This is the lower half of a racing quadcopter's body; 2,000 a year. Datum: rotors' centre at ground level, nose −y, left +x, mm.

- Upper half: meets at z 34.5; shared M3 screws at the arms, (±40.5, −7) and (27, 57).
- Arms: 22 x 11 oval tubes at z 34.5. Front screws (±31.1, −84.4), 25° off the cross axis, tube ending 13 beyond; rear (±40.5, 10.1), 79°, 10 beyond.
- Legs, 12 wide, under the arm screws: front pointing forward, rear outward and 11° forward.
- Battery to 110 x 40 x 32, entering from behind; 1 mm pads below, 8 mm foam ahead; 20 mm strap at y 54.
- Camera 26 wide, 14 deep: pivot y −116, z 28, stops at 0 and 35°. Side plates: 2.2 mm tapping screws at y −107, z 16 and 31.
- Battery socket: x −29, facing aft at y 69.6, tapping screw at z 24.25.
- Upright 3 mm aerial tube: (−42, −36).
- Rear arms bring 0.77 N m bending, 0.36 N m twist.

Arms, battery and camera all load this piece, so it is one stiff tray in PA6-GF30, injection moulded. It opens at the arm axes, where each tube lies in a half socket and the mould pulls straight, with 3° of draft outside.

Walls are 1.5 mm, and 2.6 mm round the tubes, where the bending enters. Cross ribs lead it on into the belly.

The tunnel is 42 mm wide at the floor, for a 40 mm pack. A bulkhead stops the pack in front. Behind, a ridge with ramps stands 1.6 mm above the pads and holds it until it is lifted. Aft of y 41 the side walls are cut away below z 26, so that fingers reach the pack, and the belly runs on as a 30 mm tongue for the strap.

Two 5.6 mm spigots locate the upper half. Pairs of ribs keep the legs from turning. Two ribs behind the camera stop it at both ends. The pilots for the side plates and the battery socket lie across the mould's pull, so they are drilled.

CAD program (build123d, mm):

```python
"""Lower chassis."""

import math
from functools import cache
from build123d import *

ROTOR_X = ROTOR_Y = 99
ARM_Z = 34.5  # arm axes, tilt axes and the split of the chassis
TILT_AHEAD = 4  # tilt axis ahead of the rotor axis
BARREL_X = 81  # outer face of the sleeves
CAMERA_Y, CAMERA_Z = -116, 28
CAMERA_RANGE = 35
WALL = 2
DRAFT = 3  # on faces where the mould shuts
CORE_DRAFT = 1.5
M3_CLEAR = 3.4
M3_POCKET = 5.7
TUBE_W = 22
TUBE_H = 11
FRONT = dict(y=-ROTOR_Y, knee=10, heading=155, tip=7, pin=13.5, mouth=20, socket=35, bolt=44, root=57, leg=270, lane=5.2)
REAR = dict(y=ROTOR_Y, knee=24, heading=259, tip=1.5, pin=8, mouth=14, socket=73, bolt=86.5, root=96.5, leg=349, lane=-5.6)
LEAD_IN = 0.3  # chamfer on pegs and spigots
BELLY_Z = 7
SHELL = 1.5
FLOOR_Z = BELLY_Z + SHELL
TUNNEL_X, NOSE_X = 24, 19.3
NOSE_Y, BROW_Y, TAIL_Y = -111.5, -116.5, 70
WAIST_Y = (-66, -55)  # the tunnel widens between these
SPONSON = [(8, -92), (36, -76), (37.5, -50), (40, -24), (52, -8), (51, 4), (30, 20), (8, 20)]
SPONSON_H = 6.5
GUSSET_X, GUSSETS_Y = 33, (-75, -1, 18)  # lead the arms' bending into belly and roof
ROOT_WALL = 2.6  # round the tubes in the chassis' sockets
ROOT_H = TUBE_H / 2 + ROOT_WALL
BOSS_D = 8
SPIGOT_D, SPIGOT_H = 5.6, 1.5  # locate the shells on each other at the rear posts
TAIL_BOLT = (27, 57)
TAIL_SEAT = 5.5  # where head and nut bear, each side of the split
CHEEK_SCREWS, PILOT = [(-107, 16), (-107, 31)], 1.8  # y and z, and the pilot of a 2.2 tapping screw
POST_BOLT_Z = 26
BELLY_VENTS, VENT_SIZE = (-88, -78, -68, -7, 6, 19), (26, 5)
GRIP_Y, GRIP_Z, TONGUE_X = 41, 26, 15  # behind and below here the walls leave the pack bare to the fingers, and the belly runs on as a tongue
SKID_Y, SKID_Z, GATE_Y = (28, 61), 6, -17  # the belly is thicker from before the tongue's root on, and at the sprue
HOOD_Y = (56, 89)
AERIAL_AT = (-42, -36)
AERIAL_D = 3
AERIAL_GRIP = 6
BATTERY_SIZE = (35, 105, 30)
BATTERY_Y = 12  # balances the aircraft between its rotors
PACK_FRONT, PACK_REAR = BATTERY_Y - BATTERY_SIZE[1] / 2, BATTERY_Y + BATTERY_SIZE[1] / 2
PAD_T = 1
FOAM_T = 8
BATTERY_Z = FLOOR_Z + PAD_T
BUMPER_Y = PACK_FRONT - FOAM_T + 0.5
BULKHEAD_T, BULKHEAD_RIBS, BULKHEAD_RIB_L = 1.9, (-8, 8), 14
HEEL_Y, HEEL_H, HEEL_SLOPE = PACK_REAR + 1.1, 1.6, 40  # the pack must rise by this height to pass the ridge
XT60_H = 8.2
FLANGE_PITCH = 20.5
SOCKET_X, HOUSING_Y, HOUSING_H, LUG_H = -29, 60, 8, 12.5
SOCKET_Y = TAIL_Y - HOUSING_H * math.tan(math.radians(DRAFT))
CAMERA_W = 26
CAMERA_DEPTH = 14
LEG_W = 12
POSTS = [(0, -110), (40.5, -7), (-40.5, -7)]  # the canopy's, on the upper half; the screws of the rear two pass through this half


def tan(degrees):
    return math.tan(math.radians(degrees))


def polar(length, degrees):
    return Vector(length, 0, 0).rotate(Axis.Z, degrees)


def both_sides(half):
    """A closed outline from its left half."""
    return half + [(-x, y) for x, y in reversed(half) if x]


def on_arm(arm, station, across=0, up=0, side=1):
    """A point of an arm, by its station and its offsets from the tube's axis."""
    p = Vector(BARREL_X - arm["knee"], arm["y"] - TILT_AHEAD, ARM_Z + up) + polar(station, arm["heading"]) + polar(across, arm["heading"] + 90)
    return Vector(side * p.X, p.Y, p.Z)


def sided(angle, side):
    return angle if side > 0 else 180 - angle


def drafted(outline, z0, z1, taper=DRAFT, radius=0):
    """A prism that narrows from its outline at z0 to z1."""
    with BuildPart() as prism:
        with BuildSketch(Plane.XY.offset(z0)) as plan:
            Polygon(*outline, align=None)
            if radius:
                fillet(plan.vertices(), radius)
        face = plan.sketch.face()
        rising = face if face.normal_at().Z * (z1 - z0) > 0 else -face
        add(Solid.extrude_taper(rising, (0, 0, z1 - z0), taper))
    return prism.part


def rectangle(x0, x1, y0, y1):
    return [(x0, y0), (x1, y0), (x1, y1), (x0, y1)]


def cone(at, d, z0, z1, taper=CORE_DRAFT):
    """A boss or core pin of diameter d at z0 that narrows toward z1."""
    return Solid.make_cone(d / 2, d / 2 - abs(z1 - z0) * tan(taper), abs(z1 - z0), Plane((*at, z0), z_dir=(0, 0, z1 - z0)))


def peg(at, d, z0, z1, taper=CORE_DRAFT, lead_in=LEAD_IN):
    """A boss with a chamfer on its free end, at z1."""
    with BuildPart() as boss:
        add(cone(at, d, z0, z1, taper))
        chamfer(boss.edges().filter_by(GeomType.CIRCLE).sort_by_distance((*at, z1))[0], lead_in)
    return boss.part


def hexagon(at, flats, turn=0):
    return [tuple(Vector(*at) + polar(flats / math.sqrt(3), turn + 60 * k))[:2] for k in range(6)]


def tunnel_plan(inset, front, rear):
    nose, wide = NOSE_X - inset, TUNNEL_X - inset
    return both_sides([(nose, front), (nose, WAIST_Y[0] + inset / 4), (wide, WAIST_Y[1] + inset / 4), (wide, rear)])


def socket(arm, side, way, grow, start, end):
    """The tube's shape grown by grow, between two stations, with ends that lean for the shell that lies toward way."""
    along = polar(1, sided(arm["heading"], side))
    with BuildPart() as stub:
        with BuildSketch(Plane(on_arm(arm, start - 1, side=side), x_dir=Vector(0, 0, 1).cross(along), z_dir=along)):
            SlotOverall(TUBE_W + 2 * grow, TUBE_H + 2 * grow)
        extrude(amount=end - start + 2)
        for station, toward in ((start, 1), (end, -1)):
            split(bisect_by=Plane(on_arm(arm, station, side=side), z_dir=along * toward - Vector(0, 0, way * tan(DRAFT))))
    return stub.part


def sponson(side, way, inset):
    with BuildSketch() as plan:
        Polygon(*[(side * x, y) for x, y in SPONSON], align=None)
        if inset:
            offset(amount=-inset, kind=Kind.INTERSECTION)
    outline = [(v.X, v.Y) for v in (e @ 0 for e in plan.sketch.face().outer_wire().order_edges())]
    return drafted(outline, ARM_Z, ARM_Z + way * (SPONSON_H - inset), DRAFT, 5 - inset)


def cross_rib(y, thickness, foot, crest):
    """A rib across the chassis that tapers from its foot to its crest, each given by half width and height."""
    thin = thickness - 2 * abs(crest[1] - foot[1]) * tan(0.6)
    with BuildPart() as rib:
        for (half, z), t in ((foot, thickness), (crest, thin)):
            with BuildSketch(Plane.XY.offset(z)), Locations((0, y)):
                Rectangle(2 * half, t)
        loft(ruled=True)
    return rib.part


def root_bolts():
    return [tuple(on_arm(arm, arm["bolt"], side=side))[:2] for arm in (FRONT, REAR) for side in (1, -1)]


def housing(way):
    """One shell's half of the battery socket's housing, with the lug for a screw of its flange."""
    half = XT60_H / 2 + 0.5
    with BuildPart() as block:
        add(drafted(rectangle(SOCKET_X - half - SHELL, 1 - TUNNEL_X, HOUSING_Y, TAIL_Y), ARM_Z, ARM_Z + way * (HOUSING_H + SHELL)))
        add(drafted(rectangle(SOCKET_X - 3, 0.4 - TUNNEL_X, HOUSING_Y + 2, SOCKET_Y - 0.02), ARM_Z + way * (HOUSING_H + 0.2), ARM_Z + way * LUG_H, 0.6))
    return block.part


def flange_pilot(way):
    """For a screw of the battery socket."""
    return Solid.make_cylinder(PILOT / 2, TAIL_Y - HOUSING_Y, Plane((SOCKET_X, TAIL_Y, ARM_Z + way * FLANGE_PITCH / 2), z_dir=(0, -1, 0)))


def heel(top, radius):
    """A ridge across the tongue with a ramp on each side."""
    apex, run = top + radius * (1 / math.cos(math.radians(HEEL_SLOPE)) - 1), 8
    with BuildPart() as ridge:
        with BuildSketch(Plane.YZ) as side:
            Polygon((HEEL_Y - run, apex - run * tan(HEEL_SLOPE)), (HEEL_Y + run, apex - run * tan(HEEL_SLOPE)), (HEEL_Y, apex), align=None)
            fillet(side.vertices().sort_by(Axis.Y)[-1], radius)
        extrude(amount=TONGUE_X + 2, both=True)
    return ridge.part


def shell_skin(way, front, height):
    """What both shells' outsides share: tunnel, sponsons, arm sockets and gussets."""
    with BuildPart() as skin:
        add(drafted(tunnel_plan(0, front, TAIL_Y), ARM_Z, height))
        fillet([e for e in skin.edges().group_by(Axis.Z)[0 if way < 0 else -1] if abs(e.center().X) > 1], 2.5)
        for side in (1, -1):
            add(sponson(side, way, 0))
            for arm in (FRONT, REAR):
                add(socket(arm, side, way, ROOT_WALL, arm["socket"], arm["root"] + WALL + 0.5))
        for y in GUSSETS_Y:
            add(cross_rib(y, SHELL, (GUSSET_X, ARM_Z + way * (SPONSON_H - 0.5)), ((NOSE_X if y < WAIST_Y[0] else TUNNEL_X) - 3.5, height - way * 0.6)))
        split(bisect_by=Plane.XY.offset(ARM_Z), keep=Keep.TOP if way > 0 else Keep.BOTTOM)
    return skin.part


def shell_room(way, height):
    """The hollow that both shells share, open at nose and tail, and the battery socket's room."""
    with BuildPart() as room:
        add(drafted(tunnel_plan(SHELL, BROW_Y - 5, HOOD_Y[1] + 5), ARM_Z, height))
        fillet([e for e in room.edges().group_by(Axis.Z)[0 if way < 0 else -1] if abs(e.center().X) > 1], 1)
        for side in (1, -1):
            add(sponson(side, way, SHELL))
            for arm in (FRONT, REAR):
                add(socket(arm, side, way, 0, arm["socket"] - 3, arm["root"] + 0.5))
        half = XT60_H / 2 + 0.5
        add(drafted(rectangle(SOCKET_X - half, SOCKET_X + half, HOUSING_Y - 2, TAIL_Y + 2), ARM_Z, ARM_Z + way * HOUSING_H))
    return room.part


def shell_screwing(way):
    """Posts' pillars inside the sponsons, and the bolt holes."""
    pillars = [cone(at, BOSS_D + 0.2, ARM_Z + way * (SPONSON_H - 1), ARM_Z) for at in POSTS[1:]]
    holes = [cone(at, M3_CLEAR + 0.25, ARM_Z - way * 2, ARM_Z + way * 13, 0.55) for at in [*root_bolts(), TAIL_BOLT, *POSTS[1:]]]
    return pillars, holes


@cache
def lower_skin():
    with BuildPart() as skin:
        add(shell_skin(-1, NOSE_Y, BELLY_Z))
        add([drafted(rectangle(3.8 - TUNNEL_X, TUNNEL_X - 3.8, *SKID_Y), BELLY_Z + 0.3, SKID_Z, 45), cone((0, GATE_Y), 8, BELLY_Z + 0.3, SKID_Z, 45)])
        for side in (1, -1):
            add(drafted(rectangle(*sorted((side * TONGUE_X, side * 2 * TUNNEL_X)), GRIP_Y, HOOD_Y[1]), SKID_Z - 0.1, GRIP_Z, DRAFT, 2.5), mode=Mode.SUBTRACT)
        add(heel(BATTERY_Z + HEEL_H - SHELL, 0.4), mode=Mode.SUBTRACT)
        add(housing(-1))
        x, y = AERIAL_AT
        add(drafted(rectangle(x - AERIAL_D, x + 1.5 * AERIAL_D, y - AERIAL_D, y + AERIAL_D), ARM_Z, ARM_Z - AERIAL_GRIP, DRAFT, 1.5))
        for arm in (FRONT, REAR):  # ribs that clock the legs
            for side in (1, -1):
                with Locations(Location(on_arm(arm, arm["bolt"], side=side), sided(arm["leg"], side))):
                    for y in (LEG_W / 2 + 0.2, -LEG_W / 2 - 2):
                        add(drafted(rectangle(-4.5, 0.5, y, y + 1.8), -TUBE_H / 2, -ROOT_H - 1.5))
        for at in POSTS[1:]:
            add(cone(at, BOSS_D - 0.6, ARM_Z - SPONSON_H + 1, POST_BOLT_Z))
        add(cone(TAIL_BOLT, BOSS_D + 1, ARM_Z, ARM_Z - TAIL_SEAT - 2.5))
        add(drafted(hexagon(TAIL_BOLT, M3_POCKET + 0.15, 30), ARM_Z - TAIL_SEAT - 4, ARM_Z - TAIL_SEAT, 1), mode=Mode.SUBTRACT)
    return skin.part


def camera_stop():
    """Outline in y and z of the ribs that the camera's back meets at both ends of its range."""
    back = CAMERA_DEPTH / 2
    low, (y, z) = (tuple(Vector(CAMERA_Y, CAMERA_Z) + Vector(back, up).rotate(Axis.Z, -CAMERA_RANGE))[:2] for up in (5, 9))
    return [(CAMERA_Y + back - 0.2, BELLY_Z + 1), (CAMERA_Y + back, 19), low, (y, z), (y + 2, z), (y + 14, BELLY_Z + 1)]


@cache
def lower_moulding():
    pillars, holes = shell_screwing(-1)
    with BuildPart() as pads:  # thicker wall behind the cheeks' screws
        y = CHEEK_SCREWS[0][0]
        for side in (1, -1):
            add(drafted(rectangle(*sorted((side * (NOSE_X - 5.9), side * 25)), y - 2.8, y + 2.8), FLOOR_Z - 1, ARM_Z, 1))
        add(lower_skin(), mode=Mode.INTERSECT)
    with BuildPart() as stop:
        with BuildSketch(Plane.YZ):
            Polygon(*camera_stop(), align=None)
        extrude(amount=CAMERA_W / 2, both=True)
        add(Compound([drafted(rectangle(x - 1, x + 1, -130, -80), FLOOR_Z - 1, ARM_Z, 0.6) for x in (-5, 5)]), mode=Mode.INTERSECT)
    middle, toe = BUMPER_Y - 0.7, BUMPER_Y - BULKHEAD_T - BULKHEAD_RIB_L
    with BuildPart() as ribs:
        for x in BULKHEAD_RIBS:
            add(drafted(rectangle(x - 0.8, x + 0.8, toe, middle), FLOOR_Z - 0.5, ARM_Z - 3, 0.6))
        split(bisect_by=Plane((0, toe, FLOOR_Z + 0.5), z_dir=(0, ARM_Z - FLOOR_Z - 4, -BULKHEAD_RIB_L)))
    with BuildPart() as bulkhead:  # from wall to wall ahead of the bumper
        add(cross_rib(middle, BULKHEAD_T, (2 * TUNNEL_X, FLOOR_Z - 0.5), (2 * TUNNEL_X, ARM_Z)))
        add(lower_skin(), mode=Mode.INTERSECT)
    with BuildPart() as shell:
        add(lower_skin())
        add(shell_room(-1, FLOOR_Z) - heel(BATTERY_Z + HEEL_H, 0.4 + SHELL), mode=Mode.SUBTRACT)
        add([pads.part, stop.part, bulkhead.part, ribs.part, *pillars])
        add([peg(at, SPIGOT_D, ARM_Z - 0.5, ARM_Z + SPIGOT_H) for at in POSTS[1:]])
        add(holes, mode=Mode.SUBTRACT)
        with Locations((*AERIAL_AT, ARM_Z)):  # 0.08 tight on the tube, with a lead-in
            CounterSinkHole(AERIAL_D / 2 - 0.04, AERIAL_D / 2 + LEAD_IN, AERIAL_GRIP + 1, 90)
        with BuildSketch(Plane.XY.offset(BELLY_Z - 1)):
            with Locations(*[(0, y) for y in BELLY_VENTS]):
                SlotOverall(*VENT_SIZE)
        extrude(amount=SHELL + 2, mode=Mode.SUBTRACT)
        with BuildSketch(Plane.XY.offset(ARM_Z - SPONSON_H - 0.5)):  # the sponsons drain and breathe here
            with GridLocations(2 * 30, 0, 2, 1), Locations((0, -26)):
                SlotOverall(28, 7, 90)
        extrude(amount=SHELL + 1, mode=Mode.SUBTRACT)
    return shell.part


with BuildPart() as shell:
    add(lower_moulding())
    with BuildSketch(Plane.YZ.offset(CAMERA_W / 2)):
        with Locations(*CHEEK_SCREWS):
            Circle(PILOT / 2)
    pilots = extrude(amount=10, mode=Mode.SUBTRACT)
    mirror(pilots, Plane.YZ, mode=Mode.SUBTRACT)
    add(flange_pilot(-1), mode=Mode.SUBTRACT)

result = shell.part
```
